- The core of a water joint that lets a dragged fire hose swing about two crossed axes, at least 20° each way.
- Datum: the first pivot axis. The second crosses the centreline 36 mm on, at right angles.
- Each end sits in a yoke with a spherical cup of 37.1 mm radius. Its flat rim lies 4 mm from the pivot axis, on the side away from the other yoke.
- An O-ring in each cup touches the ball 11.5 mm behind the axis.
- Pivots: 10 mm dog points that reach in to 28.5 mm from the centreline, in bushes 10 × 12 × 8.
- Water: 20 L/s at up to 16 bar.
- A hose that snags pulls 860 N at up to 45° to the first yoke, 204 mm from the datum.
- 200 a year.

Water pressure is the larger load. On the seal's 35.2 mm radius, 16 bar pushes the ball out with 6.2 kN; with the hose pulling straight, each of two pivots takes 3.5 kN, or about 50 MPa on the 7 mm of its bush that the dog point fills. The seats are 12 mm wide and 9 deep, and leave 4 mm of wall to the 48 mm bore.

Both balls have a 37 mm radius, 0.1 under the cups. A collar between them stops the swing at 27°. At 45° the hose still turns the joint with 860 × sin 18° × 0.204 = 54 N m, about 1.4 kN on the rim. So the collar's flanks are cones that lie flat on the rims at the stop, and its root is about 12 mm thick with a 1.5 mm relief radius. I estimate 150 MPa there, still to be tested. The rim also prises the ball outward, so at 45° each pivot of the first yoke takes (6.2 + 0.6 + 1.4) / 2 = 4.1 kN, or about 59 MPa; a bronze-backed PTFE bush bears 140.

It is turned from 6061-T6 tube, since all but the four seats is round. Tumbling and anodising follow, for the seals' sake.

The part in CadQuery (millimetres):

```python
"""Double ball."""

import math
import cadquery as cq

BALL_R = 37
BALL_GAP = 36
BALL_COLLAR = (40, 4)
YOKE_RIM = -4
BALL_RELIEF = 1.5  # radius of the relief at the root of the ball's stop collar
TRUNNION_BUSH = (12, 8)
TRUNNION_DEPTH = 9


def polar(r, a, about=(0, 0)):
    return (about[0] + r * math.cos(math.radians(a)), about[1] + r * math.sin(math.radians(a)))


TRUNNIONS = ((0, 0), (180, 0), (90, BALL_GAP), (270, BALL_GAP))  # angle, z
BALL_SWING = math.degrees(math.atan2((BALL_GAP - BALL_COLLAR[1]) / 2, BALL_COLLAR[0]) - math.asin(YOKE_RIM / math.hypot(BALL_COLLAR[0], (BALL_GAP - BALL_COLLAR[1]) / 2)))


def make_double_ball():
    """The collar's flanks are cones that lie flat on the yokes' rims at the ends of the swing."""
    neck, root = (BALL_GAP - BALL_COLLAR[1]) / 2, polar(BALL_R, BALL_SWING + math.degrees(math.asin(YOKE_RIM / BALL_R)))
    r, z = polar(BALL_RELIEF, BALL_SWING - 90, root)
    end = -math.sqrt(BALL_R**2 - 25**2)
    shelf = z - BALL_RELIEF
    shelf_r = math.sqrt(BALL_R**2 - shelf**2)
    ball = (
        cq.Workplane("XZ")
        .moveTo(24, end)
        .lineTo(25, end)
        .threePointArc((BALL_R, 0), (shelf_r, shelf))
        .lineTo(r, shelf)
        .threePointArc((r - BALL_RELIEF, z), root)
        .lineTo(BALL_COLLAR[0], neck)
        .lineTo(BALL_COLLAR[0], BALL_GAP - neck)
        .lineTo(root[0], BALL_GAP - root[1])
        .threePointArc((r - BALL_RELIEF, BALL_GAP - z), (r, BALL_GAP - shelf))
        .lineTo(shelf_r, BALL_GAP - shelf)
        .threePointArc((BALL_R, BALL_GAP), (25, BALL_GAP - end))
        .lineTo(24, BALL_GAP - end)
        .close()
        .revolve(360, (0, 0, 0), (0, 1, 0))
        .rotate((0, 0, 0), (0, 0, 1), 45)
    )
    for angle, height in TRUNNIONS:
        bush = (
            cq.Workplane("YZ", origin=(BALL_R - TRUNNION_DEPTH, 0, height))
            .circle(TRUNNION_BUSH[0] / 2)
            .extrude(TRUNNION_DEPTH + 1)
            .rotate((0, 0, 0), (0, 0, 1), angle)
        )
        ball = ball.cut(bush)
    return ball


result = make_double_ball()
```
